A formed ABS body shell, 3 mm thick, has no fixing points of its own. Design the block that gives it one; six go into each robot, so 3,000 a year, and the same piece must serve left and right.

Datum: the robot's axis, with x to the side. The shell's inside is a cylinder of 262 mm radius. The frame's flange, 2 mm thick, has its front face 149 mm ahead of the axis, with a 5.5 mm hole at x 168. The shell's edge is at x 160, so nothing may reach further inward than that. Outward there is room to x 185, and up and down 20 mm each way from the hole.

The shell comes off only for repairs. If someone drags the robot by the shell's edge, take 100 N on one block.

ABS is the natural choice, because solvent or adhesive bonds it to the ABS shell as like to like. A mould for so plain a block is not worth its cost, so it is milled from strip.

The block is 16 mm wide, from x 160 to 176, and 20 mm high. Its rear face lies flat on the frame's flange. Its front is cut to the shell's 262 mm radius, so the glue film is even; the block is about 52 mm long at its middle. The curved face is about 21 x 20 mm, and 100 N on it gives only 0.24 MPa.

A 4.2 mm tapping screw comes through the flange into a 3.4 mm pilot hole, 16 mm deep, with 6.3 mm of plastic on each side. The 5.5 mm hole in the flange takes up errors in bonding. The block is symmetrical about its middle height, so turned over it fits the other side.

CAD program (CadQuery, mm):

```python
"""Wing boss. Bonded inside a wing of the front shell."""

import cadquery as cq

WALL = 3  # outer covers
BODY_R = 265
SHEET = 2
TUBE_D = 40
FRONT_Y = -126
NUT_HEAD_T = 1
BOSS_PILOT = 3.4
BOSS_PILOT_L = 16
CARRIER_FLANGE_Y = FRONT_Y - TUBE_D / 2 - NUT_HEAD_T - SHEET
WING_BOSS_X = 168
WING_BOSS_W = 16
WING_BOSS_H = 20


def wing_boss_blank():
    body = cq.Workplane("XY").cylinder(WING_BOSS_H, BODY_R - WALL)
    return (
        cq.Workplane("XY")
        .box(WING_BOSS_W, BODY_R, WING_BOSS_H)
        .translate((WING_BOSS_X, CARRIER_FLANGE_Y - BODY_R / 2, 0))
        .intersect(body)
    )


pilot = (
    cq.Workplane("XZ", origin=(WING_BOSS_X, CARRIER_FLANGE_Y, 0))
    .circle(BOSS_PILOT / 2)
    .extrude(BOSS_PILOT_L)
)
boss = wing_boss_blank().cut(pilot)

result = boss
```
